Two heavy batteries stand on a sliding drawer in a robot. A bar across their tops holds them down, and two of these parts pull the bar towards the drawer.

- The batteries are 216 mm high and stand 14 mm apart. The part goes in this gap and keeps them apart.
- Drawer floor: 3 mm steel, with 6.6 mm holes. An M6 × 12 screw comes from below.
- Bar: 5 mm steel, resting on both batteries. An M6 × 25 screw comes from above.
- The bar must still press when the battery cases vary by a few millimetres in height.
- Load: the two batteries weigh 66 kg. A bump that throws them up with 1 g pulls 324 N on each part.
- Damp air, sometimes detergent.
- The top screw is undone at every battery change.
- 240 a year, two in each robot.

A round bar fills the gap and can be turned in one chucking per end: aluminium 6061, 14 mm across.

The length is what makes it work. At 210 mm it is 6 mm shorter than the batteries, so the bar lands on the cases and never on the post, even if a case is a few millimetres low.

Both ends are tapped M6, 18 mm deep. The upper screw passes 5 mm of bar and the 6 mm gap, which leaves 14 mm in the thread, more than twice its diameter; that suits aluminium that is unscrewed often. The lower screw has 9 mm.

Strength is ample. A bump's 324 N on the 126 mm² left round the thread is under 3 MPa. Both ends are alike, so the post can't be fitted upside down.

The model, in FreeCAD:

```python
"""Tie post. Shorter than the batteries, so that the bar clamps them."""

import FreeCAD as App
import Part
from FreeCAD import Vector

PITCH = {3: 0.5, 4: 0.7, 5: 0.8, 6: 1, 8: 1.25, 10: 1.5}
BATTERY = (330, 173, 216)
CLAMP_TAKE_UP = 6
TIE_D = 14


def blind_thread(d, depth):
    """The room of a tapped blind hole: thread, run-out and the drill's point."""
    core, floor = round(d - PITCH[d] + 0.001, 1) / 2, depth + 3 * PITCH[d]
    point = Part.makeCone(0, core, 0.6 * core, Vector(0, 0, -floor - 0.6 * core))
    run_out = Part.makeCylinder(core, floor - depth, Vector(0, 0, -floor))
    tapped = Part.makeCylinder(d / 2, depth, Vector(0, 0, -depth))
    return tapped.multiFuse([run_out, point]).removeSplitter()


def taps(body, d, depth, places):
    room = blind_thread(d, depth)
    return body.cut([room.transformed(place.toMatrix()) for place in places])


d = TIE_D
length = BATTERY[2] - CLAMP_TAKE_UP
thread = 6
depth = 18

body = Part.makeCylinder(d / 2, length)
body = body.makeChamfer(0.4, [e for e in body.Edges if isinstance(e.Curve, Part.Circle)])
body = taps(body, thread, depth, [
    App.Placement(Vector(0, 0, length), App.Rotation()),
    App.Placement(Vector(0, 0, 0), App.Rotation(Vector(1, 0, 0), 180)),
])

result = body
Part.show(result)
```
